Wanted: the shaft joining gear and propeller on a toy quadcopter's rotor, 800,000 a year for four per aircraft.

Heights from the arm's top face: two bronze bushes of 1.5 mm bore have their outer faces at +1.4 and -6.7. Below them a plastic gear, bore 1.41 mm, fills -6.72 to -10.12. Above them the propeller hub has a 1.34 mm bore from +1.52 to +4.5, where it steps down to a screw hole that the shaft must not touch. In the pod there is free room down to -12.9.

The shaft is pushed up through both bushes with the gear already on it; the hub is then pressed on from above against an anvil. It carries 5.3 N mm and 0.4 N of lift at up to 8,000 rpm, outdoors at times, with no seals.

Lift pulls the hub upward and the gear has to follow, so I give the shaft a head under the gear: 2.4 mm across and 0.6 thick. The same head sits on the anvil when the hub is pressed on.

A headed pin in this quantity is a cold-heading job from wire, with almost no waste. Stainless 304 needs no plating, which would be hard to control in a close bearing fit.

The running diameter is 1.46 mm, 0.04 under the bushes' bore. From just below the hub it drops to 1.36 mm, so that the knurl there can pass through the bushes without scratching them. A second knurl grips the gear. At the thinner end, torsion is 16 x 5.3 / (π x 1.36³) = 11 N/mm², which is slight.

The top is at +4.1, 0.4 mm short of the hub's step, and tapered to find the bore. Overall length is 14.8 mm.

CAD program (CadQuery, mm):

```python
"""Rotor shaft. Knurled under the gear and in the hub; the knurls are drawn plain"""

import cadquery as cq

CROWN_TOP = 1.0
BUSH_FLANGE = (3.8, 0.4)
TUBE_BOTTOM = -6.3
END_FLOAT = 0.12
GEAR_TOP = TUBE_BOTTOM - BUSH_FLANGE[1] - 0.02
GEAR_L = 3.4
SHAFT_D, SHAFT_END_D, SHAFT_HEAD, SHAFT_TOP = 1.46, 1.36, (2.4, 0.6), 4.1
SLEEVE_Z = CROWN_TOP + BUSH_FLANGE[1] + END_FLOAT


def shaft_profile():
    seat, r, end = GEAR_TOP - GEAR_L, SHAFT_D / 2, SHAFT_END_D / 2
    head, bottom = SHAFT_HEAD[0] / 2, seat - SHAFT_HEAD[1]
    return [(0, bottom), (head - 0.2, bottom), (head, bottom + 0.2), (head, seat), (r, seat), (r, SLEEVE_Z - 0.1), (end, SLEEVE_Z), (end, SHAFT_TOP - 0.3), (end - 0.17, SHAFT_TOP), (0, SHAFT_TOP)]


result = cq.Workplane("XZ").polyline(shaft_profile()).close().revolve(360, (0, 0, 0), (0, 1, 0))
```
